Design the arm that holds a robot's front bumper rail; there are two on each robot, 80 a year. It sits in a bracket channel 41 mm wide inside and is held by one M8 cross bolt. Taking that bolt as datum, the channel's back face is 31 mm behind it, with bends of 3 mm inside radius at both sides, its mouth is 19 mm in front, and a screw head begins 20 mm below. Another piece fills the channel from 12.5 mm above.

The rail is 25 mm high, level with the bolt, and its back stands 20 mm in front of it. Two M5 screws hold it, 22 mm apart across the robot, and reach 9 mm into the arm. A knock on the rail's far end pushes one arm with 3.1 kN and pulls the other with 1.8 kN. Expect mud, rain and grit.

The load runs straight from the rail to the bolt, so a solid block is enough. I saw it from 40 × 25 mm flat bar in 6061-T6. The bar's width fits the channel with room for paint, and its height matches the rail.

At 47 mm long, the arm stands 1 mm out of the channel's mouth, so the rail beds on the arm and not on the bracket's edges. The back stays 4 mm clear of the channel's back face and ends 1 mm before its bends begin.

The bolt passes through the full 40 mm of metal, so 3.1 kN bears on it at about 10 MPa. The two M5 threads in the front are 11 mm deep. Even if one of them took the whole 1.8 kN, the thread would shear at about 26 MPa. Their drilled holes end 2 mm short of the bolt's hole. The block is powder coated, with the threads masked.

CAD program (OpenSCAD, mm):

```openscad
// Bumper arm. The origin is the middle of its back face, 27 mm behind the bolt; z runs forward, y up.

$fn = 96;

HULL_FRONT = 22;
SOCKET_W = 40;
BRACKET_T = 3;
BRACKET_BOLT_Y = -12;
RAIL_H = 25;
RAIL_FRONT = -32;
RAIL_SCREW_PITCH = 22;
COARSE_M5 = 0.8;
CLEAR_M8 = 9;
eps = 0.01;

SOCKET_BACK = HULL_FRONT - 2 * BRACKET_T - 1;
ARM_L = SOCKET_BACK - RAIL_FRONT;
ARM_TAP = 11;

// Goes down from the origin.
module hole(d, depth) {
    translate([0, 0, -depth])
        cylinder(d = d, h = depth + eps);
}

// A blind thread, drilled three pitches deeper.
module tapped(size, pitch, depth) {
    hole(size, depth);
    hole(size - pitch, depth + 3 * pitch);
}

difference() {
    translate([-SOCKET_W / 2, -RAIL_H / 2, 0])
        cube([SOCKET_W, RAIL_H, ARM_L]);

    translate([SOCKET_W / 2, 0, SOCKET_BACK - BRACKET_BOLT_Y])
        rotate([0, 90, 0])
            hole(CLEAR_M8, SOCKET_W + eps);

    for (s = [-1, 1])
        translate([s * RAIL_SCREW_PITCH / 2, 0, ARM_L])
            tapped(5, COARSE_M5, ARM_TAP);
}
```
